Our robot backs onto a wall dock to charge, and I need the pad that the dock's spring contact presses on. Two pads sit side by side with their centres 60 mm apart, in an insulating block 120 mm wide, 30 high and 8 thick. The block gets a pocket for each, 2 mm deep and cut to suit your outline. Behind each pad, block and panel have two 5.2 mm holes, 12 mm either side of the pad's centre. A brass sleeve with a 3.2 mm bore lines each hole, from the pocket's floor to the back of the panel.

The dock's tip is 6 mm across. The robot can arrive 15 mm off to either side and 4 mm high or low, and the tip must still land fully on the pad. It carries 4 A at 29 V, several times a day for years, in ordinary indoor air. Quantity: 240 a year.

The docking error sets the outline. A 6 mm tip that is 15 mm off sideways needs 18 mm from the centre, and 4 mm off in height needs 7. A pad of 40 × 15 mm covers both and leaves 20 mm between the two pads.

It is 3 mm copper, laser-cut with 4 mm corners. At 4 A it hardly warms, and nickel plating keeps the face from tarnishing. In the 2 mm pocket it stands 1 mm proud, so the tip meets metal before the block.

Two M3 countersunk screws fit the given sleeves, 24 mm apart, and one of them can carry the lead. The 90 degree cones open to 6.8 mm, so the heads lie just below the face and a sliding tip doesn't catch. A tip that lands about 12 mm off centre presses on a steel head instead of the plated copper; how well it charges there is to be tested. The cones are 1.7 mm deep, which leaves 1.3 mm of full metal under them.

The model, in FreeCAD:

```python
"""Dock contact."""

import FreeCAD as App
import Part
from FreeCAD import Vector

CLEAR = {3: 3.4, 4: 4.5, 5: 5.5, 6: 6.6, 8: 9, 12: 13}
CONTACT = (40, 15, 3)
CONTACT_SCREWS = 24
CONTACT_CONE = 6.8
CONTACT_R = 4


def two(x, y=0):
    return [(-x, y), (x, y)]


def block(size, at=(0, 0, 0), r=0):
    """A block that stands on a point, with round upright corners."""
    corner = Vector(*at) - Vector(size[0] / 2, size[1] / 2, 0)
    box = Part.makeBox(size[0], size[1], size[2], corner)
    if not r:
        return box
    upright = [e for e in box.Edges if e.BoundBox.XLength < 1e-4 and e.BoundBox.YLength < 1e-4]
    return box.makeFillet(r, upright)


result = block(CONTACT, r=CONTACT_R)
sink = (CONTACT_CONE - CLEAR[3]) / 2  # 90 degree countersink
for x, y in two(CONTACT_SCREWS / 2):
    hole = Part.makeCylinder(CLEAR[3] / 2, CONTACT[2] + 2, Vector(x, y, -1))
    cone = Part.makeCone(CLEAR[3] / 2, CONTACT_CONE / 2, sink, Vector(x, y, CONTACT[2] - sink))
    result = result.cut(hole).cut(cone)

Part.show(result)
```
